A switch lever must never rest in mid swing. Design the spring that pushes it to whichever end is nearer, with about 0.1 N m at the ends.

Datum is the lever's spindle. A tail on the lever points to −y and swings 25° each way. It ends in a nose of 1 mm radius, centred 14.5 mm from the spindle, and is 5.9 mm high along the axis. The cover offers two seats at x=±38, which support the spring against a push to −y at y=-12.7. Their slots are 8 mm deep along the axis and end at x=±41.3. A lip under the tail, 6 mm wide, keeps the spring from dropping out, with 0.3 mm of play.

The spring sits in a damp outdoor box and makes under two thousand strokes in its life. Build rate is 100,000 a year.

A strip across both seats with a hump in the middle does the job without fasteners. The nose rides over the hump and slides down either side.

The strip is 301 spring steel, 0.6 x 8 mm, blanked and bent in a die. As a beam over 76 mm its rate is 48EI/L³, about 3 N/mm. The free arms lie in line and are bowed 5° when fitted, 2.7 mm, which gives about 8 N. The crest pushes it 4.1 mm further, to about 20 N.

The hump's sides slope at 30°. At the end of the swing the nose feels about 10 N on a 12 mm arm, 0.12 N m.

At the crest the stress is 20 N × 76/4 mm over 0.48 mm³, about 790 MPa, which calls for hard-rolled strip. Such strip cracks in tight bends, so the inside radius is 3.6 mm, six thicknesses. The ends run 3 mm past the seats.

The model, in CadQuery:

```python
"""Detent leaf. As fitted, its arms bowed by LEAF_BOW."""

from math import cos, radians, sin, tan
import cadquery as cq

SWING = 25
DETENT_R = 14.5
DETENT_NOSE = 1
LEAF_SPAN = 76
LEAF_END = 3
LEAF_W = 8
LEAF_T = 0.6
LEAF_BEND = 3.6
HUMP_HALF_W, HUMP_ANGLE, LEAF_BOW = 7, 30, 5
HUMP_APEX = (DETENT_R * cos(radians(SWING + HUMP_ANGLE)) + DETENT_NOSE + LEAF_T / 2) / cos(radians(HUMP_ANGLE))
HUMP_FOOT = -HUMP_APEX - HUMP_HALF_W * tan(radians(HUMP_ANGLE))
LEAF_SEAT = HUMP_FOOT + (LEAF_SPAN / 2 - HUMP_HALF_W) * tan(radians(LEAF_BOW))
LEAF_ARM = [(HUMP_HALF_W, HUMP_FOOT), (LEAF_SPAN / 2 + LEAF_END, LEAF_SEAT + LEAF_END * tan(radians(LEAF_BOW)))]


def leaf_side(d):
    """Sharp-cornered line of the leaf, d above its middle, from left to right."""
    (foot_x, foot_y), (end_x, end_y) = LEAF_ARM
    lean = radians((HUMP_ANGLE - LEAF_BOW) / 2)
    mitre = d / cos(radians((HUMP_ANGLE + LEAF_BOW) / 2))
    arm = [
        (foot_x + mitre * sin(lean), foot_y + mitre * cos(lean)),
        (end_x - d * sin(radians(LEAF_BOW)), end_y + d * cos(radians(LEAF_BOW))),
    ]
    apex = (0, -HUMP_APEX + d / cos(radians(HUMP_ANGLE)))
    return [*[(-x, y) for x, y in reversed(arm)], apex, *arm]


lower = leaf_side(-LEAF_T / 2)
upper = leaf_side(LEAF_T / 2)

leaf = cq.Workplane("XY").polyline(lower + upper[::-1]).close().extrude(LEAF_W)

# Insides of the bends first, then their outsides
bends = [
    (LEAF_BEND, [upper[1], lower[2], upper[3]]),
    (LEAF_BEND + LEAF_T, [lower[1], upper[2], lower[3]]),
]
for radius, corners in bends:
    for x, y in corners:
        leaf = leaf.edges(cq.selectors.NearestToPointSelector((x, y, LEAF_W / 2))).fillet(radius)

result = leaf
```
